A toy robot of about 100 g creeps because something unbalanced spins on its motor. Design that rotating piece.

- Shaft: plain steel, 2.0 mm, upright, standing 12 mm out of the motor's front face. A boss 6.15 mm across rises 1.7 mm round it.
- Speed: 6,400 rpm under load.
- Effect: a rotating sideways pull of at least 1.2 N.
- Fitting: pressed on by hand at home, without glue or tools. It must not slip or fly off.
- Safety: it turns unguarded within reach of children from six. No hard or sharp edges.
- Room: no more than 45 mm above the motor's face, and inside a radius of 50 mm.
- Quantity: 50,000 a year, at very low cost.

At 670 rad/s, 1.2 N takes 2.7 g mm of unbalance. That is little enough for plastic alone, so I need no metal weight to come loose or hurt a finger. I mould the arm in one piece from firm TPU, 55 Shore D.

It is an elbow of 4.2 mm round section. From 8 mm out to its end at 17.5 mm it deepens to an oval of 4.2 × 5.6 mm, which puts material where it counts. That part weighs 0.21 g at 12.75 mm, or 2.7 g mm. The rest adds about 0.5, and the pull comes to 1.4 N.

The hub's bore is 1.8 mm and 4.5 mm deep. The elastic wall stretches over the 2 mm shaft and grips without glue, helped by a small cone at the mouth. Fully pressed on, the hub stays 5.8 mm above the motor's boss.

The mould parts through the plane of the elbow, with one pin for the bore. The outer end is rounded.

CAD program (FreeCAD, mm):

```python
"""Eccentric arm. An elbow with a deeper outer end; the hub's mouth is at z = 0."""

import FreeCAD as App
import Part
from FreeCAD import Vector

LEAD_IN = 0.3
SHAFT_D = 2
ARM_D, ARM_H, ARM_REACH, ARM_BEND_R = 4.2, 9, 17.5, 2.3
WEIGHT_FROM, WEIGHT_BLEND, WEIGHT_H = 6, 2, 5.6
ARM_BORE_DEPTH, ARM_GRIP = 4.5, 0.2  # the elastic hub is stretched over the motor's standard 2 mm shaft
X, Y, Z = Vector(1, 0, 0), Vector(0, 1, 0), Vector(0, 0, 1)

axis_z, weight_z, bore_r = ARM_H - ARM_D / 2, ARM_H - WEIGHT_H / 2, (SHAFT_D - ARM_GRIP) / 2
bend_z = axis_z - ARM_BEND_R

# elbow
hub = Part.makeCylinder(ARM_D / 2, bend_z)
bend_profile = Part.Face(Part.Wire(Part.makeCircle(ARM_D / 2, Vector(0, 0, bend_z))))
bend = bend_profile.revolve(Vector(ARM_BEND_R, 0, bend_z), Y, 90)
reach = Part.makeCylinder(ARM_D / 2, WEIGHT_FROM - ARM_BEND_R, Vector(ARM_BEND_R, 0, axis_z), X)

# deeper outer end, its sections drawn in XY and stood up across the arm
across = App.Rotation(Y, Z, X)
neck = Part.Wire(Part.makeCircle(ARM_D / 2))
neck.Placement = App.Placement(Vector(WEIGHT_FROM, 0, axis_z), across)
ellipse = Part.Ellipse(Vector(0, WEIGHT_H / 2, 0), Vector(-ARM_D / 2, 0, 0), Vector(0, 0, 0))
weight = Part.Wire(ellipse.toShape())
weight.Placement = App.Placement(Vector(WEIGHT_FROM + WEIGHT_BLEND, 0, weight_z), across)
blend = Part.makeLoft([neck, weight], True)
end = Part.Face(weight).extrude(X * (ARM_REACH - WEIGHT_FROM - WEIGHT_BLEND))

arm = hub.multiFuse([bend, reach, blend, end]).removeSplitter()
end_edges = [e for e in arm.Edges if e.CenterOfMass.x > ARM_REACH - 0.01]
arm = arm.makeFillet(2 * LEAD_IN, end_edges)
arm = arm.cut(Part.makeCylinder(bore_r, ARM_BORE_DEPTH))
arm = arm.cut(Part.makeCone(bore_r + LEAD_IN, bore_r, LEAD_IN))

result = arm
Part.show(result)
```
